- Fastens a soft hollow damper under a nylon lug of a floating camera hood.
- Datum: the lug's underside, on the common axis, z up, mm.
- Lug: 3 thick, with a screw seat whose floor is at z = 2. The lug can be pocketed from below to suit.
- Screw: M2 x 3 from above, 4 mm head, tightened with no access for a second tool. Its force must not crush the nylon.
- Damper: a lip 0.8 thick under the lug, with a 3 mm bore and a collar 4.5 across that rises to z = 0.5. Below the lip is a chamber 5 across, down to z = −2, where it narrows to the waist's 3 mm bore, whose mouth is rounded at R0.6.
- The lip should be squeezed by about 0.2, and stretch over the post by hand.
- The damper needs to sink about 1 before it bottoms.
- 20,000 a year, as light as possible.

One small piece has three jobs here: nut, spacer and button. A hexagon, 4.5 mm across flats and 0.8 mm thick, lies in the lug just above the collar and stops the post from turning. Above it a 3 mm sleeve ends at z = 2, level with the seat's floor, so the screw head clamps metal and not nylon.

The button below is 4.2 mm across, with its upper face at z = −0.6. That leaves 0.6 mm for a lip of 0.8 mm. Its 0.6 mm lead-in helps the lip over and lets the end dip into the damper's waist before it bottoms.

All diameters fit within the hexagon, so the post is turned from hexagon bar in one chucking. The M2 thread runs through its 3.5 mm length, and the 3 mm screw stays inside. Aluminium keeps the floating mass low.

The part in CadQuery (millimetres):

```python
"""Damper post. Holds a damper's lip under the hood; z = 0 is the lug's underside."""

import math

import cadquery as cq

M2 = 2
LUG_T = 3
LUG_SEAT = (4.6, 1)
DAMPER_LIP = 0.8
COLLAR_H = 0.5
POST_D = 3
POST_AF = 4.5
POST_HEX = 0.8
POST_CHAMFER = 0.1
POST_BUTTON = (4.2, 0.9, 0.6)  # diameter, height, lead-in
PRELOAD = 0.2  # by which each button squeezes its damper's lip
POST_L = LUG_T - LUG_SEAT[1]
BUTTON_Z = PRELOAD - DAMPER_LIP
POST_END = BUTTON_Z - POST_BUTTON[1]


def level(z):
    return cq.Workplane("XY", origin=(0, 0, z))


r, (button, _, lead) = POST_D / 2, POST_BUTTON
section = [(0, POST_END), (button / 2 - lead, POST_END), (button / 2, POST_END + lead), (button / 2, BUTTON_Z), (r, BUTTON_Z), (r, POST_L), (0, POST_L)]
hexagon = level(COLLAR_H).polygon(6, POST_AF / math.cos(math.pi / 6)).extrude(POST_HEX)
post = (
    cq.Workplane("XZ")
    .polyline(section)
    .close()
    .revolve(360, (0, 0, 0), (0, 1, 0))
    .faces(">Z")
    .edges()
    .chamfer(POST_CHAMFER)
    .union(hexagon)
    .cut(level(POST_END).circle(M2 / 2).extrude(POST_L - POST_END))
)

result = post
```
